Right side of a sealed gearbox between a pipe robot's wheels. 60 a year; wet outside.

Datum: rear axle, on the side's inner face; (x toward the pipe wall, z forward), mm.
- Box: x −44 to 39, z −38 to 287, inner front corner bevelled 27.
- Axles at z 0 and 260: 6003 bearings inside, 17 × 30 × 7 seals outside. Each bearing carries up to 1.7 kN.
- Countershaft at z 225.5: 6001 bearing. Bearings slide in, with 0.2 end float.
- Wheels start 23 outboard.
- M4 threads: floor (−40; −10, 25, 205, 240), tail (−30, −34), (28, −34), nose (30, 279), (−31, 265).
- Floor dowels, 4 mm: (−40, 7), (−40, 222).
- The motor's 8 mm bulkhead, z 177 to 185, reaches 1.9 into the side. Its bevel gears need true alignment.
- Cover screws, M3, 3 outboard on the x 39 edge: z −18 to 262, every 56.

A bearing and its seal need more depth than a plain wall has, and the wheel leaves 23 mm. So the wall is 6 mm thick, with 43 mm bosses that end 20 mm from the inner face and 3 mm short of the wheel. That also brings the bearings close to the wheels.

Each axle boss has a 35 mm seat from inside, 10.2 mm deep, and a 30 mm seal seat from outside. A 2.3 mm shoulder stays between them. The countershaft's boss is closed by 3 mm of metal, so it needs no seal. A block of the same height joins it to the front axle's boss.

The front dowel fits a reamed hole, because the gears are there. The rear one fits a 6 × 4.04 mm slot, which stops rotation and takes up scatter in the 215 mm spacing. A groove 2 mm deep holds the bulkhead's edge.

The part is milled from 6061, with all bearing seats cut in one set-up from the inner face, so their distances hold.

CAD program (FreeCAD, mm):

```python
"""Bogie side right."""

import FreeCAD as App
import Part
from FreeCAD import Vector

PITCH = {3: 0.5, 4: 0.7, 5: 0.8, 6: 1, 8: 1.25, 10: 1.5}
CLEAR = {3: 3.4, 4: 4.5, 5: 5.5, 6: 6.6, 8: 9}
LEAD_IN = 0.5
WHEELBASE = 260
BOX_IN, BOX_OUT, BOX_Y, BOX_Z, BOX_BEVEL = -44, 44, 51, (-38, 287), 27
LID_T = 4
GASKET_T = 1
SIDE_T = 6
FLOOR_T = 8
BOX_RIM, BOX_WALL, FLOOR_TOP, NOSE_Z = BOX_OUT - LID_T - GASKET_T, BOX_Y - SIDE_T, BOX_IN + FLOOR_T, BOX_Z[1] - BOX_BEVEL
FLOOR_SCREWS = [(BOX_IN + FLOOR_T / 2, z) for z in (-10, 25, 205, 240)]  # behind the wheels
FLOOR_DOWELS = [(BOX_IN + FLOOR_T / 2, z) for z in (7, 222)]
DOWEL_D = 4
DOWEL_SLOT = (6, DOWEL_D + 0.04)  # the front dowel locates a side, beside the gears; the rear one lies in this slot, and only keeps it from turning
TAIL_SCREWS = [(x, BOX_Z[0] + FLOOR_T / 2) for x in (-30, 28)]
NOSE_SCREWS = [(30, 279), (-31, 265)]
SIDE_SCREWS = FLOOR_SCREWS + TAIL_SCREWS + NOSE_SCREWS
BOSS_D, BOSS_Y, COUNTER_BOSS_D, COUNTER_BOSS_Y = 43, 65, 36, 57
AXLE_BEARING, COUNTER_BEARING, AXLE_SEAL = (17, 35, 10), (12, 28, 8), (17, 30, 7)  # 6003, 6001, DIN 3760
AXLE_SEAT, COUNTER_SEAT, END_FLOAT = AXLE_BEARING[1], COUNTER_BEARING[1], 0.2  # the bearings are pressed onto journals k5, and slide into seats H7
MODULE = 1.5
SPUR_TEETH = 23
COUNTER_Z = WHEELBASE - MODULE * SPUR_TEETH
BULKHEAD_Z = 177
BULKHEAD_T = 8
BULKHEAD_DADO = 2
DADO_CORNER = 3.5
RIM_SCREWS = [-18 + 56 * k for k in range(6)]
X, Y = Vector(1, 0, 0), Vector(0, 1, 0)


def drilled(point, into, d, depth):
    return [Part.makeCylinder(d / 2, depth, point, into)]


def tapped(point, into, d, depth):
    """A blind thread, drilled three pitches deeper."""
    core, drill = d - PITCH[d], depth + 3 * PITCH[d]
    tip = Part.makeCone(core / 2, 0, 0.3 * core, point + into * drill, into)
    return drilled(point, into, d, depth) + drilled(point, into, core, drill) + [tip]


def seat(point, into, d, depth):
    """A reamed or bored seat with its lead-in."""
    lead_in = Part.makeCone(d / 2 + LEAD_IN, d / 2, LEAD_IN, point, into)
    return drilled(point, into, d, depth) + [lead_in]


def box_outline():
    """The box seen along its axles, on the XZ plane."""
    corners = [(BOX_IN, BOX_Z[0]), (BOX_RIM, BOX_Z[0]), (BOX_RIM, BOX_Z[1]), (BOX_IN + BOX_BEVEL, BOX_Z[1]), (BOX_IN, NOSE_Z)]
    return Part.Face(Part.makePolygon([Vector(x, 0, z) for x, z in corners + corners[:1]]))


def slot_outline(x, z, length, width):
    """A slot along Z, on the XZ plane."""
    r, half = width / 2, (length - width) / 2
    a, b = Vector(x + r, 0, z + half), Vector(x - r, 0, z + half)
    c, d = Vector(x - r, 0, z - half), Vector(x + r, 0, z - half)
    outline = [
        Part.Arc(a, Vector(x, 0, z + length / 2), b),
        Part.LineSegment(b, c),
        Part.Arc(c, Vector(x, 0, z - length / 2), d),
        Part.LineSegment(d, a),
    ]
    return Part.Face(Part.Wire([g.toShape() for g in outline]))


axles, out = [(0, 0), (0, WHEELBASE)], Y
rear_dowel, (dowel_x, dowel_z) = FLOOR_DOWELS

plate = box_outline().extrude(out * SIDE_T)
bosses = [Part.makeCylinder(BOSS_D / 2, BOSS_Y - BOX_WALL, Vector(x, 0, z), out) for x, z in axles]
bosses.append(Part.makeCylinder(COUNTER_BOSS_D / 2, COUNTER_BOSS_Y - BOX_WALL, Vector(0, 0, COUNTER_Z), out))
bosses.append(Part.makeBox(COUNTER_BOSS_D, COUNTER_BOSS_Y - BOX_WALL, MODULE * SPUR_TEETH, Vector(-COUNTER_BOSS_D / 2, 0, COUNTER_Z)))
plate = plate.multiFuse(bosses).removeSplitter()

# the two inner corners between the axle's boss and the counter shaft's
corners = [
    e for e in plate.Edges
    if COUNTER_Z + 10 < e.CenterOfMass.z < WHEELBASE
    and abs(e.CenterOfMass.x) < BOSS_D / 2
    and abs(e.Length - SIDE_T) < 0.1
]
plate = plate.makeFillet(6.5, corners)

cuts = []
for x, z in axles:
    cuts += seat(Vector(x, 0, z), out, AXLE_SEAT, AXLE_BEARING[2] + END_FLOAT)
    cuts += drilled(Vector(x, 0, z), out, AXLE_SEAL[1] - 3, BOSS_Y - BOX_WALL)
    cuts += seat(Vector(x, BOSS_Y - BOX_WALL, z), -out, AXLE_SEAL[1], AXLE_SEAL[2] + LEAD_IN)
cuts += seat(Vector(0, 0, COUNTER_Z), out, COUNTER_SEAT, COUNTER_BEARING[2] + END_FLOAT)
cuts += drilled(Vector(0, 0, COUNTER_Z), out, COUNTER_BEARING[1] - 4, COUNTER_BEARING[2] + 1)

# for the bulkhead; it stops inside the floor's joint
dado_w = BULKHEAD_T + 0.1
dado = Part.makeBox(
    2 * BOX_OUT, 2 * BULKHEAD_DADO, dado_w,
    Vector(FLOOR_TOP - DADO_CORNER, -BULKHEAD_DADO, BULKHEAD_Z + BULKHEAD_T / 2 - dado_w / 2),
)
cuts.append(dado.makeFillet(DADO_CORNER, [e for e in dado.Edges if e.BoundBox.YLength > 1]))

for z in RIM_SCREWS:
    cuts += tapped(Vector(BOX_RIM, SIDE_T / 2, z), -X, 3, 8)
for x, z in SIDE_SCREWS:
    cuts += drilled(Vector(x, 0, z), out, CLEAR[4], SIDE_T)
cuts += drilled(Vector(dowel_x, 0, dowel_z), out, DOWEL_D, SIDE_T)
cuts.append(slot_outline(*rear_dowel, *DOWEL_SLOT).extrude(out * SIDE_T))

result = plate.cut(cuts).removeSplitter()
Part.show(result)
```
